The upper output bearing of an upright gear reducer stands above the oil and runs in grease, which would otherwise sink into the gears below. This piece keeps the grease at the rollers. It turns at 117 rpm with the 105.035 mm shaft, clamped under the bearing's inner ring by a 122 mm spacer whose length is cut to suit. Taking the inner ring's lower face as zero, rollers and cage reach 152 mm in diameter and come down to 6 mm; the fixed outer ring's lower face is at 9 mm, inside a fixed bore of 159.93 mm that runs down to -3 mm. The clamped part passes on 1,700 N of thrust, the air is oily and up to 125 °C, and 400 are wanted a year.

Grease stays put if the rollers run in a shallow dish that turns with them, so this is a pan. It is spun from 1 mm DC01 sheet, which at 400 a year needs only a simple former.

The flat floor is clamped between spacer and inner ring and passes the thrust straight through. Its 105.3 mm hole drops over the shaft.

The rim is 158.5 mm outside, which leaves 0.7 mm to the fixed bore all round. It stands 9 mm high overall, so its edge is 8 mm above the inner ring's face: 2 mm higher than the bottom of the rollers, which therefore dip into the grease, and 1 mm below the fixed outer ring. Those narrow gaps hold grease back without touching. Inside, 2 mm remains beside the cage. The corner has a 2 mm inner radius, twice the sheet's thickness, so the metal flows round the former without tearing.

The part in CadQuery (millimetres):

```python
"""Grease retainer. A pan that the upper bearing's rollers dip into; its rim runs close under the cup. z = 0 is the pan's underside, 1 mm below the inner ring's lower face."""

import cadquery as cq

RETAINER_D, RETAINER_BORE, RETAINER_T, RETAINER_H, RETAINER_R = 158.5, 105.3, 1, 9, 2

inside = RETAINER_D - 2 * RETAINER_T

hollow = (
    cq.Workplane("XY", origin=(0, 0, RETAINER_T))
    .circle(inside / 2)
    .extrude(RETAINER_H - RETAINER_T)
    .faces("<Z")
    .edges()
    .fillet(RETAINER_R)
)

result = (
    cq.Workplane("XY")
    .circle(RETAINER_D / 2)
    .extrude(RETAINER_H)
    .faces("<Z")
    .edges()
    .fillet(RETAINER_R + RETAINER_T)
    .cut(hollow)
    .faces("<Z")
    .workplane(origin=(0, 0, 0))
    .hole(RETAINER_BORE)
)
```
